- Holds the gas jet of a 2 kW hob burner and carries its loose crown. Heights are from the top of the supporting crossbar, on the burner's axis.
- Crossbar: 1 mm steel, 43 mm hole with two opposite notches, 48.2 mm overall and 5.4 wide. Pilot holes for 4.2 mm screws lie 30 mm to each side, at right angles to the notches.
- Hob sheet: underside at 5.2, hole 44.6 mm; the same screws clamp it.
- Crown: stands at height 8 on three ribs, 2.8 wide, at 0, 120 and 240 degrees. They reach 22 mm out and 2.5 down; inside the rim they go on to 5 down, 18.6 mm out at height 8 and 18.3 at their foot. Crowns with ribs at 0/105/255 or 0/135/225 must not seat.
- Jet: M6 x 0.75, seat at -18, pointing up.
- Feed: 6 mm tube from below, M10 x 1 nut with olive, mouth at -44. The nut is tightened before the screws are in.
- Gas-tight at 20 mbar, under a flame.
- 120,000 a year.

The cup must seal gas, line up jet and crown, and resist a spanner, all in one piece. I die-cast it in aluminium A380, which stands the heat and gives the notches and lugs without machining. Only the gas passages, which start from cored leads, and the two screw holes are machined.

A flange 5.2 mm thick fills the space between crossbar and hob, with ears for the two screws. Two lugs, 5 mm wide and 3 deep, drop into the crossbar's notches and take the torque of the pipe nut while no screw is in yet.

The rim is 44 mm across and has three notches, 3.6 mm wide and 2.5 deep, at 120 degrees. Two ribs of any other crown are 15 degrees off, about 5 mm at the rim, so it cannot seat.

Below the bowl a stem about 15 mm thick holds both threads on one axis. At the mouth it leaves 2.2 mm of wall round the M10 thread.

The part in FreeCAD (millimetres):

```python
"""Burner cup."""

from math import asin, atan2, cos, degrees, radians, sin, sqrt, tan

import FreeCAD as App
import Part
from FreeCAD import Vector

HOB_T = 0.8
PLATE = 1.0
CLEAR = 4.5
TOP_Z = 803
BAR_Z = TOP_Z + PLATE
MOUND_Z = 810
CUP_D, CUP_H, CUP_FLOOR, CUP_PORT, CUP_EARS = 44, 8, -18, -44, 60
LUG_R, LUG_W, LUG_H = 23.6, 5, 3  # the lugs that key a cup in its crossbar
CUP_FLANGE = MOUND_Z - HOB_T - BAR_Z
CROWN_KEY, CROWN_RIB = 2.5, 2.8
RIB_ANGLES = {"Large": (0, 105, 255), "Medium": (0, 120, 240), "Small": (0, 135, 225)}  # a crown seats only in a cup of its own size
PIPE_IN = 15
PORT_D, PORT_THREAD, PORT_DEPTH, SEAT_D, SEAT_ANGLE, SOCKET_D = 10, 8, 10, 8, 60, 6.1  # M10x1 olive port
SEAT_TOP = PORT_DEPTH + (PORT_D - 1 - SEAT_D) / 2 * tan(radians(31))
SEAT_TIP = SEAT_TOP + SEAT_D / 2 / tan(radians(SEAT_ANGLE / 2))
SEAT_END = SEAT_TIP - SOCKET_D / 2 / tan(radians(SEAT_ANGLE / 2))
JET_D = 6
JET_CORE = 5.25
JET_THREAD = 6.5
SIDES = (1, -1)
Z_AXIS = Vector(0, 0, 1)


def turned(*profile):
    """The solid that (radius, z) corners sweep round z."""
    points = [Vector(r, 0, z) for r, z in profile]
    face = Part.Face(Part.makePolygon(points + points[:1]))
    return face.revolve(Vector(0, 0, 0), Z_AXIS, 360)


def drill(body, places, d, reach):
    for place in places:
        body = body.cut(Part.makeCylinder(d / 2, 2 * reach, Vector(*place) - Vector(0, 0, reach)))
    return body


def point(x, y):
    return (Vector(x, y, 0),)


def arc(x, y, r, start, end):
    """Start, middle and end of an arc round (x, y), from angles in degrees."""
    angles = [radians(a) for a in (start, (start + end) / 2, end)]
    return tuple(Vector(x + r * cos(a), y + r * sin(a), 0) for a in angles)


def outline(*parts):
    """The closed wire through points and arcs, with lines across the gaps."""
    edges = []
    for part, following in zip(parts, parts[1:] + parts[:1]):
        if len(part) == 3:
            edges.append(Part.Arc(*part).toShape())
        if (following[0] - part[-1]).Length > 1e-6:
            edges.append(Part.makeLine(part[-1], following[0]))
    return Part.Wire(edges)


def tapered(section, height, taper):
    """The solid from section(0) on z = 0 to the same section at height, drawn in by the taper."""
    end = section(abs(height) * tan(radians(taper))).translated(Vector(0, 0, height))
    return Part.makeLoft([section(0), end], True, True)


def olive_port():
    """M10x1 port for a 6 mm tube, with its mouth on z = 0: a cone swages the olive, and the tube goes on into a socket."""
    r, socket = PORT_D / 2, SOCKET_D / 2
    return turned((0, 0), (r, 0), (r, -PORT_THREAD), (r - 0.5, -PORT_THREAD), (r - 0.5, -PORT_DEPTH), (SEAT_D / 2, -SEAT_TOP), (socket, -SEAT_END),
                  (socket, -PIPE_IN), (0, -PIPE_IN - socket * tan(radians(31))))


def flange_outline(r, inset):
    """A disc of radius r with two ears, filleted where they meet it, and a pad for the gate."""
    inset = max(inset, 0.001)  # the arcs in the pad's inner corners need some radius
    ear, blend, pad = 11 / 2, 3, 8 / 2
    ear_y = CUP_EARS / 2
    blend_x = ear + blend
    blend_y = sqrt((r + blend) ** 2 - blend_x**2)  # centre of the fillet
    meet = degrees(atan2(blend_y, blend_x))  # where the fillet meets the disc
    pad_x = sqrt(r**2 - pad**2)
    pad_a = degrees(asin(pad / r))
    disc_r, ear_r, blend_r = r - inset, ear - inset, blend + inset
    return outline(
        point(r + 0.25 - inset, -pad + inset),
        point(r + 0.25 - inset, pad - inset),
        arc(pad_x, pad, inset, 270, 180 + pad_a),
        arc(0, 0, disc_r, pad_a, meet),
        arc(blend_x, blend_y, blend_r, 180 + meet, 180),
        arc(0, ear_y, ear_r, 0, 180),
        arc(-blend_x, blend_y, blend_r, 0, -meet),
        arc(0, 0, disc_r, 180 - meet, 180 + meet),
        arc(-blend_x, -blend_y, blend_r, meet, 0),
        arc(0, -ear_y, ear_r, 180, 360),
        arc(blend_x, -blend_y, blend_r, 180, 180 - meet),
        arc(0, 0, disc_r, -meet, -pad_a),
        arc(pad_x, -pad, inset, 180 - pad_a, 90),
    )


def notch_outline(inset):
    x, y = 6 / 2 - inset, (CROWN_RIB + 0.8) / 2 - inset
    return outline(point(-x, -y), point(x, -y), point(x, y), point(-x, y))


def lug_outline(inset):
    x, y, r = 4.5 / 2 - 0.6, LUG_W / 2 - 0.6, 0.6 - inset
    return outline(arc(x, y, r, 0, 90), arc(-x, y, r, 90, 180), arc(-x, -y, r, 180, 270), arc(x, -y, r, 270, 360))


def cup_casting(size):
    r = CUP_D / 2
    cup = turned((0, CUP_PORT), (7.2, CUP_PORT), (7.8, CUP_FLOOR - 3), (14, CUP_FLOOR - 2.5), (r - 1, 0), (r, 0), (r - 0.3, CUP_H),
                 (r - 3, CUP_H), (r - 3.5, 0), (12, CUP_FLOOR), (0, CUP_FLOOR))
    rims = [e for e in cup.Edges
            if isinstance(e.Curve, Part.Circle) and CUP_FLOOR - 3.1 < e.CenterOfMass.z < CUP_FLOOR + 0.1]
    cup = cup.makeFillet(1.5, rims)

    notch = tapered(notch_outline, -CROWN_KEY, 3).translated(Vector(r - 1.5, 0, CUP_H))
    for a in RIB_ANGLES[size]:  # notches for the crown's ribs
        cup = cup.cut(notch.rotated(Vector(0, 0, 0), Z_AXIS, a))

    lug = tapered(lug_outline, -LUG_H, 3).translated(Vector(LUG_R - 4.5 / 2, 0, 0))
    cup = cup.fuse(lug).fuse(lug.rotated(Vector(0, 0, 0), Z_AXIS, 180))

    # cored leads for the drills
    cup = cup.cut(turned((0, CUP_PORT), (4.2, CUP_PORT), (3.7, CUP_PORT + PORT_DEPTH), (0, CUP_PORT + PORT_DEPTH)))
    cup = cup.cut(turned((0, CUP_FLOOR - 9.5), (1.9, CUP_FLOOR - 9.5), (2.4, CUP_FLOOR), (0, CUP_FLOOR)))

    flange = tapered(lambda inset: flange_outline(r + 2, inset), CUP_FLANGE, 2)
    flange = flange.cut(Part.makeCylinder(r - 2, 20, Vector(0, 0, -10)))
    return cup.fuse(flange).removeSplitter()


def make_burner_cup(size):
    cup = cup_casting(size)
    cup = drill(cup, [(0, k * CUP_EARS / 2, 0) for k in SIDES], CLEAR, 10)
    cup = drill(cup, [(0, 0, CUP_FLOOR)], JET_CORE, 15)
    cup = drill(cup, [(0, 0, CUP_FLOOR)], JET_D, JET_THREAD)
    port = olive_port().rotated(Vector(0, 0, 0), Vector(1, 0, 0), 180).translated(Vector(0, 0, CUP_PORT))
    return cup.cut(port).removeSplitter()


result = make_burner_cup("Medium")
Part.show(result)
```
